This axle carries the outer end of a brush roller on a pool robot, under water. It stands on a plastic side plate and is pushed into the roller together with it, while a toothed track pulls the roller sideways.

Measure from the seat in the plate. That seat is a pocket of 18.2 mm diameter, 1.7 mm deep, with an M6 countersunk screw that reaches 10.7 mm past its floor. A ball bearing, bore 10 mm and inner ring 15.1 mm outside, sits in the roller from 3.7 to 11.7 mm. The roller needs 1 mm of end play toward the plate. Deeper in the roller, a plastic bush of 8.0 mm bore runs from 48.2 to 58.7 mm, with a funnel leading to it. Stalled, the track loads the bearing with about 530 N. The plate alone can't keep the axle square. Quantity: 12,000 a year.

A 530 N side load on a shallow plastic seat would tilt a short axle, so this one runs on into the bush. Its 7.92 mm tail ends at 60.7 mm, just past the bush, and keeps the axle in line with the roller.

It is turned from 316 bar, since it works in chlorinated water without grease. An 18 mm collar fills the pocket. A 14 mm shoulder at 2.7 mm meets only the bearing's inner ring and leaves the 1 mm of play. The journal is 9.99 mm, so the bearing slides on.

The back is tapped M6 for 12.5 mm. That hollows the journal, so I check it at the shoulder: 530 N × 5 mm / 85 mm³ = 31 MPa, even if the tail carried nothing.

A 1 mm chamfer at the tip and a 2 mm cone between tail and journal draw the roller into line as the plate goes on.

The model, in FreeCAD:

```python
"""Stub axle."""

import FreeCAD as App
import Part
from FreeCAD import Vector

SHELL_X, SHELL_HALF = 176, 164  # middle and half length of each body
SIDE_X = SHELL_X + SHELL_HALF
ARCH_W = 38
AXLE_SEAT = 5.3
ROLLER_FLOAT = (0.5, 1)  # end play of a roller, toward the middle and toward the side plate
BEARING = (10, 26, 8)
JOURNAL = 9.99
BEARING_X = (8, 361)
STEADY_X = (314, 324.5)
TAIL_D = 7.92


def turned(points):
    """A section (radius, z) turned about z."""
    corners = [Vector(x, 0, z) for x, z in points]
    face = Part.Face(Part.makePolygon(corners + corners[:1]))
    return face.revolve(Vector(0, 0, 0), Vector(0, 0, 1), 360)


STUB = (BEARING_X[1] - 6, BEARING_X[1] + BEARING[2] + ROLLER_FLOAT[1], SIDE_X + ARCH_W - 7.5, SIDE_X + ARCH_W - AXLE_SEAT)  # the tail's root, shoulder, collar, back
STUB_LEAD, TAIL_CHAMFER = 2, 1  # they draw the roller into place against the track's pull
STUB_LENGTH, STUB_THREAD, STUB_DRILLED = STUB[3] - STEADY_X[0] + 2 * TAIL_CHAMFER, 12.5, 14.5


def make_stub_axle():
    root, shoulder, collar = (STUB[3] - x for x in STUB[:3])
    r, tail, tip = JOURNAL / 2, TAIL_D / 2, STUB_LENGTH
    part = turned([(0, 0), (8.7, 0), (9, 0.3), (9, collar), (7, collar), (7, shoulder), (r, shoulder), (r, root - STUB_LEAD), (tail, root), (tail, tip - TAIL_CHAMFER), (tail - TAIL_CHAMFER, tip), (0, tip)])
    bore = turned([(0, 0), (3, 0), (3, STUB_THREAD), (2.5, STUB_THREAD), (2.5, STUB_DRILLED), (0, STUB_DRILLED + 1.5)])
    return part.cut(bore)


result = make_stub_axle()
Part.show(result)
```
